Welding current has to leave a rotating steel table without passing through its bearings. A sprung brush stands still below the table, and this part is the track that it runs on.

From the table's axis, the brush's face covers radii 184 to 204.5 mm. The table's flat underside has twelve M5 threads, 11 mm deep, on a 426 mm circle, the first at 15°. Fixture holes break through the table inside a radius of 168 mm and outside 226 mm, and must stay open. Current is 220 A at 35% duty; the table swings half a turn and back, with grinding dust about. One per machine, 60 machines a year.

The track must conduct, wear slowly and lie flat against the table. I cut it by laser from hard copper sheet, 3 mm thick, which needs no tooling.

It runs from 180 to 220 mm radius. That covers the brush with 4 mm to spare inside, and stays 12 mm clear of the inner fixture holes and 6 mm clear of the outer ones.

Twelve 5.5 mm holes on the 426 mm circle put the screws outside the brush. An M5 cap head reaches in to a radius of 208.7 mm, so it passes the brush by about 4 mm, and the heads need no countersinking in thin sheet. At a screw hole the ring still has 34.5 × 3.04 = 105 mm², so even if all 220 A ran round the ring it would carry 2.1 A/mm².

The part in build123d (millimetres):

```python
"""Contact ring. The return brush's track, on bright steel and between two circles of fixture holes"""

import math
from build123d import *

T3 = 3.04
CLEARANCE = {3: 3.4, 4: 4.5, 5: 5.5, 6: 6.6, 8: 9, 10: 11, 12: 13.5}
RING_INNER = 360
RING_OUTER = 440
RING_CIRCLE = 426
CUT = Mode.SUBTRACT


def polar(r, angle):
    return r * math.cos(math.radians(angle)), r * math.sin(math.radians(angle))


def bolt_circle(d, count, first=None):
    first = 180 / count if first is None else first
    return [polar(d / 2, first + 360 * k / count) for k in range(count)]


def pierced(points, d):
    with Locations(*points):
        Circle(d / 2, mode=CUT)


RING_SCREWS = bolt_circle(RING_CIRCLE, 12)

with BuildPart() as track:
    with BuildSketch():
        Circle(RING_OUTER / 2)
        pierced([(0, 0)], RING_INNER)
        pierced(RING_SCREWS, CLEARANCE[5])
    extrude(amount=T3)

result = track.part
```
